- Upper half of a two-blade folding propeller hub on a spraying drone. The blades swing between it and a yoke below.
- Datum: the rotor's axis and the strap's underside.
- An M5 blade bolt passes at x = +34 and -34, each through a steel bush, 7.8 mm outside, whose top meets the underside. A pair of disc springs, 16 mm across, pushes up round each bush with 140 N.
- The yoke has two posts with tops at the same height, from x = 13 to 19 on each side, 20 mm wide, each tapped M3 in its middle.
- At 3,900 rpm each blade pulls outward with 1.9 kN, shared about equally by yoke and strap.
- Pesticide mist; 800 a year.

The two blades pull in opposite directions, so a straight bar between their bolts lets the pulls cancel. Each is 0.95 kN here.

I make the bar 14 mm wide and 5 mm thick. It is weakest at the 3.4 mm screw holes over the posts, where 53 mm² remain, and the stress is 18 MPa. 6061-T6 has ample margin for a load that comes back with every flight.

The ends widen to 24 mm discs, which cover the 16 mm springs fully and leave 94 mm² beside each bolt hole. Fillets of 10 mm lead from disc to bar, so that the changing pull meets no sharp corner.

The blade holes are 5.1 mm, close on the M5 bolts, because slack there would shift the blades and upset the balance. The M3 holes have normal clearance.

It is milled from plate and anodised. The underside stays one flat face, since bushes and posts end at one height.

The model, in build123d:

```python
"""Hub strap."""

from build123d import *

Z = Vector(0, 0, 1)
CLEAR = {2.5: 2.9, 3: 3.4, 4: 4.5, 5: 5.5}  # ISO 273 medium
BLADE_X = 34
BLADE_HOLE = 5.1
YOKE_POST = (13, 19)
STRAP_END = 12
STRAP_T = 5
BLADE_BOLTS, STRAP_SCREWS = [(BLADE_X, 0), (-BLADE_X, 0)], [(side * sum(YOKE_POST) / 2, 0) for side in (1, -1)]


def flat_piece(sketch, thickness):
    with BuildPart() as piece:
        extrude(sketch, thickness, dir=Z)
    return piece.part


def cut_circles(d, spots):
    with Locations(*spots):
        Circle(d / 2, mode=Mode.SUBTRACT)


with BuildSketch() as plan:
    Rectangle(2 * BLADE_X, 14)
    with Locations(*BLADE_BOLTS):
        Circle(STRAP_END)
    fillet(plan.vertices().filter_by_position(Axis.X, -BLADE_X, BLADE_X), 10)
    cut_circles(BLADE_HOLE, BLADE_BOLTS)
    cut_circles(CLEAR[3], STRAP_SCREWS)

result = flat_piece(plan.sketch, STRAP_T)
```
